- Job: one of two rails on which a robot's battery slides in and out, level, from behind.
- Datum: x from the robot's centreline, y backward from the base plate's centre, z from the plate's top.
- Battery: 160 wide, 190 long, 6.65 kg, parked from y = -20 to 170. Its lower edges are rounded by 6, so its flat underside ends at x = ±74.
- Base plate: 6 mm steel, radius 245, free to be drilled and tapped under the rail.
- Behind the plate a bumper's rim stands 7 above z = 0. The battery must pass at least 2 over it.
- A charging panel's foot fills x = ±50 from y = 198 to 238. The battery's side guides stand at x = ±81.
- Load: half the battery, 33 N, and sliding at each change.
- Dry, indoors. 300 a year.

The battery has to slide by hand, without grease and without scraping paint off a steel plate. Acetal does that, and flat bar of 20 × 10 needs only sawing and drilling.

The height follows from the bumper: 10 mm carries the battery 3 mm over its rim. Across, the rail runs from x = 52 to 72. That clears the charging panel's foot by 2 mm and stays under the flat of the battery, short of its rounded edge. Pressure is no issue: 33 N over 20 × 190 mm is under 0.01 MPa.

I make it 240 mm long, from y = -20 to 220, so it carries on 50 mm behind the parked battery and guides it on its way out.

Three M3 countersunk screws hold it, one in the middle and one 10 mm from each end. Their heads lie flush, or the battery would catch on them. A 14 mm screw leaves 4 mm of thread in the plate.

The part in CadQuery (millimetres):

```python
"""Battery runner. Its origin is the middle of its underside, which lies at x = 62, y = 100, z = 0 on the robot."""

import cadquery as cq

CLEAR = {2: 2.4, 2.5: 2.9, 3: 3.4, 4: 4.5, 5: 5.5, 6: 6.6, 8: 9}
RUNNER = (20, 240, 10)
RUNNER_HOLES = [(0, y) for y in (-110, 0, 110)]

runner = (
    cq.Workplane("XY")
    .box(*RUNNER, centered=(True, True, False))
    .faces(">Z")
    .workplane()
    .pushPoints(RUNNER_HOLES)
    # For an ISO 10642 head that lies flush
    .cskHole(CLEAR[3], 2 * 1.12 * 3, 90)
)

result = runner
```
